The eight toothed cores of a stepper motor's rotor are piled up from sheets. Design the sheet that repeats.

- The motor makes 200 steps a turn with two phases. The stator's teeth have a pitch of 7.2° on a 48.2 mm bore, and the air gap is 0.1 mm.
- A core is 12.5 mm long, with one special sheet that ends it flat. It must be handled as one block before it is bonded to the shaft.
- The shaft is 22 mm across, with a keyway 4 mm wide and 1.4 mm deep.
- Two cores sit on either side of a ring magnet. Their teeth must stand half a pitch apart, on the one keyway.
- The assembler must be able to see which way up a core lies.
- The field alternates at up to 833 Hz.
- The rotor's outside is ground after bonding.
- 192 sheets to a motor, 2.3 million a year.

At 2.3 million a year, a progressive die punches the sheet from 0.5 mm electrical steel. Thin sheets limit eddy currents at 833 Hz, and 24 of them with the end sheet make the 12.5 mm core.

- Fifty teeth match the stator's 7.2° pitch. The gaps are 1.8 mm wide at the rim, 1.3 mm at the floor and 1.1 mm deep, so the teeth widen toward their root.
- A tab 3.94 mm wide enters the keyway. The tooth pattern stands a quarter pitch off it, so a core that is turned over stands half a pitch on. One sheet and one keyway serve both positions.
- Three half-sheared pegs, 2 mm across and 0.25 mm high, lock each sheet into the next. They are 0.02 mm wider than their pits, so the core holds together without glue.
- The nearest peg stands 30° to one side of the tab, so the pegs show which way up a core lies.
- The bore has 0.04 mm of play on the shaft for adhesive.
- The finished rim is 48 mm.

The model, in FreeCAD:

```python
"""Rotor lamination."""

import FreeCAD as App
import Part
from FreeCAD import Vector

SHEET = 0.5
TOOTH_GAP = 1.8
GAP_FLOOR = 1.3
TOOTH_DEEP = 1.1
INTERLOCK_D = 2  # half-sheared pegs, which lock each sheet into the next
INTERLOCK_H = 0.25
INTERLOCK_PRESS = 0.02  # a peg comes out of the die this much wider than its pit
ROTOR_D = 48
TEETH = 50
TOOTH_PITCH = 360 / TEETH
BOND_GAP = 0.04
ROTOR_INTERLOCK_R = 17
ROTOR_INTERLOCK_ANGLE = 30  # three stand aslant of the tab, and show which way up a core lies
CORE_SEAT_D = 22  # stiff against the magnets' side pull
CORE_KEY_W = 4
CORE_KEY_DEEP = 1.4
TAB_PLAY = 0.06
Z = Vector(0, 0, 1)
ROTOR_INTERLOCKS = [App.Rotation(Z, ROTOR_INTERLOCK_ANGLE + 120 * k).multVec(Vector(ROTOR_INTERLOCK_R, 0, 0)) for k in range(3)]
TAB_TIP = CORE_SEAT_D / 2 - CORE_KEY_DEEP + 2 * TAB_PLAY


def discs(diameter, places, level):
    return [Part.makeCylinder(diameter / 2, INTERLOCK_H, place + Vector(0, 0, level)) for place in places]


def gap_corners(radius, way):
    """The gap between two teeth, sunk into a round face on the x axis: outward (+1) in the stator, inward (-1) in the rotor."""
    floor, mouth = radius + way * TOOTH_DEEP, radius - way * TOOTH_DEEP / 2
    wide = TOOTH_GAP + (TOOTH_GAP - GAP_FLOOR) / 2
    return [Vector(floor, -way * GAP_FLOOR / 2, 0), Vector(floor, way * GAP_FLOOR / 2, 0), Vector(mouth, way * wide / 2, 0), Vector(mouth, -way * wide / 2, 0)]


def interlocks(places):
    """The pegs that the die pushes up out of a sheet, and the pits that they leave below."""
    return [discs(diameter, places, level) for diameter, level in ((INTERLOCK_D + INTERLOCK_PRESS, SHEET), (INTERLOCK_D, 0))]


def rotor_sheet():
    """As finished: the bonded rotor is ground between the shaft's centres."""
    disc = Part.makeCylinder(ROTOR_D / 2, SHEET)
    # the teeth stand a quarter pitch off the tab: a core that is turned over stands half a pitch on
    corners = gap_corners(ROTOR_D / 2, -1)
    gap = Part.Face(Part.makePolygon(corners + corners[:1])).extrude(Vector(0, 0, SHEET))
    gaps = [gap.rotated(Vector(0, 0, 0), Z, TOOTH_PITCH / 4 + k * TOOTH_PITCH) for k in range(TEETH)]
    bore = Part.makeCylinder((CORE_SEAT_D + BOND_GAP) / 2, SHEET)
    tab_w = CORE_KEY_W - TAB_PLAY
    tab = Part.makeBox(CORE_KEY_W, tab_w, SHEET, Vector(TAB_TIP, -tab_w / 2, 0))
    return disc.cut(gaps).cut(bore).fuse(tab).removeSplitter()


pegs, pits = interlocks(ROTOR_INTERLOCKS)
lamination = rotor_sheet().fuse(pegs).cut(pits).removeSplitter()

result = lamination
Part.show(result)
```
